- First segment of a prosthetic finger, between knuckle and middle joint. Datum: knuckle axis; z along the finger, y toward the palm.
- Knuckle: an 8 mm wide metal fork stands inside the segment, which swings 90° on a 3 mm pin. Steel sleeves, 6.95 mm across, carry the pin in each cheek.
- Middle joint at z = 33: a 9 mm wide tongue folds 99° toward the palm on a 4 mm pin. The pin's 6 mm heads clamp across 13.6 mm.
- Drive link, 1.5 mm thick, pulls from below on a pin 2.5 × 12 mm at y = 6.8, z = 5.
- Coupling link, 1.5 mm thick, crosses from (−2.5, 5.5) to (4.7, 36). Its lower 2 mm pin is fitted with the segment in place.
- Drive pull 110 N, 880 N in overload.
- Neighbouring fingers are 20.5 mm away.
- Seen and touched; 450 a year.

Two links run inside this segment and both ends are forked, which a mould could only form with several cores. Sintered PA12 needs none, and 450 a year suits it. The pivots are reamed in one jig to hold the 33 mm between joints, and the outside is smoothed and lacquered.

Both forks leave 0.25 mm beside their partners. A way 2.2 mm wide runs down the middle for the links.

The crank pin bears on 9.8 mm of nylon. At 110 N that is 4.5 MPa, and at 880 N it is 36 MPa, still under the nylon's yield. The cheeks are bored 7 mm for the sleeves.

At the middle joint, spot faces of 6.5 mm seat the pin's heads. A 2.4 mm hole in one side lets the coupling link's pin in after the segment is on. The skin is 14.6 mm wide at the knuckle and flares into a band below the middle joint. That leaves nearly 6 mm to the next finger.

The part in build123d (millimetres):

```python
"""Proximal finger."""

import math
from bisect import bisect
from itertools import accumulate
from build123d import *

NYLON_DOWEL = 2.5
MIDDLE_PIVOT = 4
PIVOT_RIM = 1
PROXIMAL = 33
FINGER_W = 13.6
TONGUE_W = 9
EAR_R = 4.3
CHEEK_R = 6
SIDE_PLAY = 0.25
SLEEVE_SEAT = 7
ANCHOR = (-2.5, 5.5)
CRANK = (6.8, 5)
LINK_EYE_R = 2.3
LINK_SLOT = 2.2
LINK_BOSS_R = 2.8
CUFF, CUFF_PROUD, CUFF_FLARE = 6.5, 0.45, 4.5  # the segment flares into a band below the middle joint
FORK_W = 8
FORK_NECK = 1.4
ANCHOR_R = 2.3
CUT, KEEP = Mode.SUBTRACT, Mode.INTERSECT
FAR = 60  # past the outside of any piece of the hand


def polar(r, angle, z=None):
    x, y = r * math.cos(math.radians(angle)), r * math.sin(math.radians(angle))
    return (x, y) if z is None else (x, y, z)


def corners(*points):
    """An outline through corners (u, v) or (u, v, radius)."""
    runs = []
    for before, here, after in zip(points[-1:] + points[:-1], points, points[1:] + points[:1]):
        p = Vector(here[:2])
        if len(here) == 2:
            runs.append([p])
            continue
        a, b = (Vector(before[:2]) - p).normalized(), (Vector(after[:2]) - p).normalized()
        half, r = math.acos(a.dot(b)) / 2, here[2]
        runs.append([p + a * (r / math.tan(half)), p + (a + b).normalized() * (r / math.sin(half) - r), p + b * (r / math.tan(half))])
    return closed(runs)


def belt(*circles):
    """An outline wrapped anticlockwise round circles (u, v, radius); a negative radius is a hollow, 0 a corner."""
    normals = []
    for a, b in zip(circles, circles[1:] + circles[:1]):
        way = math.degrees(math.atan2(b[1] - a[1], b[0] - a[0]))
        normals.append(way - math.degrees(math.acos((a[2] - b[2]) / math.dist(a[:2], b[:2]))))
    runs = []
    for (u, v, r), start, end in zip(circles, normals[-1:] + normals[:-1], normals):
        turn = (end - start) % 360 - (360 if r < 0 else 0)
        runs.append([Vector(u, v) + Vector(polar(r, start + turn * k)) for k in ((0, 0.5, 1) if r else (0,))])
    return closed(runs)


def closed(runs):
    edges = []
    for run, following in zip(runs, runs[1:] + runs[:1]):
        if len(run) == 3:
            edges.append(Edge.make_three_point_arc(*run))
        if (following[0] - run[-1]).length > 1e-6:
            edges.append(Edge.make_line(run[-1], following[0]))
    return Face(Wire(edges))


def oblong(u0, u1, v0, v1, radius=0):
    return corners(*[(u, v, radius) if radius else (u, v) for u, v in ((u0, v0), (u1, v0), (u1, v1), (u0, v1))])


def disc(radius, u=0, v=0):
    return Face(Wire([Edge.make_circle(radius, Plane((u, v, 0)))]))


def prism(outline, axis, start, end):
    """The outline, drawn in (y, z), (x, z) or (x, y), extruded along "x", "y" or "z"."""
    plane, way = {"x": (Plane.YZ, 1), "y": (Plane.XZ, -1), "z": (Plane.XY, 1)}[axis]
    return Solid.extrude(plane.offset(way * start).location * outline, plane.z_dir * way * (end - start))


def pad(outline, axis, start, end, mode=Mode.ADD, at=Location()):
    add(at * prism(outline, axis, start, end), mode=mode)


def pocket(outline, axis, start=-FAR, end=FAR, at=Location()):
    pad(outline, axis, start, end, CUT, at)


def section(z, x0, x1, y0, y1, n_back, n_front, mid, tilt, count=40):
    """A closed curve across z. Fullness 2 is an ellipse, 6 nearly square."""
    fine = []
    for k in range(721):
        c, s = polar(1, 90 + k / 2)
        n, high = (n_front, y1 - mid) if s > 0 else (n_back, y0 - mid)
        fine.append(Vector((x0 + x1) / 2 + (x1 - x0) / 2 * math.copysign(abs(round(c, 9)) ** (2 / n), c), mid + high * abs(s) ** (2 / n)))
    run = [0, *accumulate((b - a).length for a, b in zip(fine, fine[1:]))]
    spots = [(bisect(run, s := run[-1] * k / count) - 1, s) for k in range(count)]
    points = [fine[i] + (fine[i + 1] - fine[i]) * ((s - run[i]) / (run[i + 1] - run[i])) for i, s in spots]
    slope = math.tan(math.radians(tilt))
    return Wire([Edge.make_spline([Vector(p.X, p.Y, z - slope * p.X) for p in points], periodic=True, parameters=list(range(count + 1)))])


def even(rows, count):
    """Rows at even steps, on curves that pass through the given ones without overshoot."""
    steps = [math.hypot(b[0] - a[0], max(abs(v - u) for u, v in zip(a[1:5], b[1:5]))) for a, b in zip(rows, rows[1:])]
    rates = [[(v - u) / h for u, v in zip(a, b)] for a, b, h in zip(rows, rows[1:], steps)]
    slopes = [rates[0], *([2 * p * q / (p + q) if p * q > 0 else 0 for p, q in zip(a, b)] for a, b in zip(rates, rates[1:])), rates[-1]]
    for i in range(count):
        s, k = i * sum(steps) / (count - 1), 0
        while k < len(steps) - 1 and s > steps[k]:
            s, k = s - steps[k], k + 1
        t, h = s / steps[k], steps[k]
        yield [(1 + 2 * t) * (1 - t) ** 2 * a + t * (1 - t) ** 2 * h * p + t * t * (3 - 2 * t) * b + t * t * (t - 1) * h * q for a, b, p, q in zip(rows[k], rows[k + 1], slopes[k], slopes[k + 1])]


def body(rows, count=22, points=28):
    return Solid.make_loft([section(*row, points) for row in even(rows, count)])


def limb(z, half, y0, y1, n):
    return (z, -half, half, y0, y1, n, n, (y0 + y1) / 2, 0)


def pivot_seats(d, axis, u, v):
    """The bore for a pivot pin, with a spot face for its head and one for its screw."""
    pocket(disc(d / 2, u, v), axis)
    for side in (-1, 1):
        pocket(disc(d / 2 + PIVOT_RIM + 0.25, u, v), axis, side * FINGER_W / 2, side * FAR)


length = PROXIMAL

shaft = lambda z, more=0, n=2.8: limb(z, 6.8 + more, -7.4 - more, 7 + more, n)
rows = [limb(-7, 7.3, -7.4, 9.4, 4.5), limb(5, 7.3, -7.5, 9.5, 4.2), limb(11, 7, -7.6, 8.6, 3), shaft(length - 11), shaft(length - CUFF + 1)]
cuff = [shaft(length - CUFF - CUFF_FLARE, -0.25), shaft(length - CUFF, CUFF_PROUD, 3), shaft(length + 5, CUFF_PROUD, 4.5)]
side = belt((0, 0, CHEEK_R), (*CRANK, LINK_BOSS_R), (8.2, length - 14, 0), (0, length, EAR_R), (-5.2, length - 6.5, 3), (-8.2, 9, 0), (-2.7, 1, 4.8))
fork, tongue, roof = FORK_W / 2 + SIDE_PLAY, TONGUE_W / 2 + SIDE_PLAY, ANCHOR[1] + ANCHOR_R + 0.5
with BuildPart() as segment:
    add(body(rows, 14))
    add(Solid.make_loft([section(*row, 28) for row in cuff], ruled=True))
    pad(side, "x", -FAR, FAR, KEEP)
    pocket(corners((-12, -12), (12, -12), (12, FORK_NECK + 0.4), (4.6, FORK_NECK + 0.4), (-1.2, roof, 1.5), (-12, roof)), "x", -fork, fork)  # room for the knuckle fork
    pocket(corners((-12, 9), (-12, -4.6), (-4.8, -4.6), (-1.4, -7.4), (12, -11.2), (12, 9)), "x", -tongue, tongue, Pos(0, 0, length))  # room for the outer segment
    pocket(oblong(-LINK_SLOT / 2, LINK_SLOT / 2, -6, 5.6, 0.5), "z")  # way of the coupling link
    pocket(belt((*CRANK, LINK_EYE_R + 0.5), (CRANK[0] - 0.5, 0, LINK_EYE_R + 0.5), (14, CRANK[1], LINK_EYE_R + 1.6)), "x", -LINK_SLOT / 2, LINK_SLOT / 2)
    pocket(disc(SLEEVE_SEAT / 2), "x")
    pivot_seats(MIDDLE_PIVOT, "x", 0, length)
    pocket(disc(NYLON_DOWEL / 2, *CRANK), "x")
    pocket(disc(1.2, *ANCHOR), "x", 0, FAR)  # lets the anchor pin in

result = segment.part
```
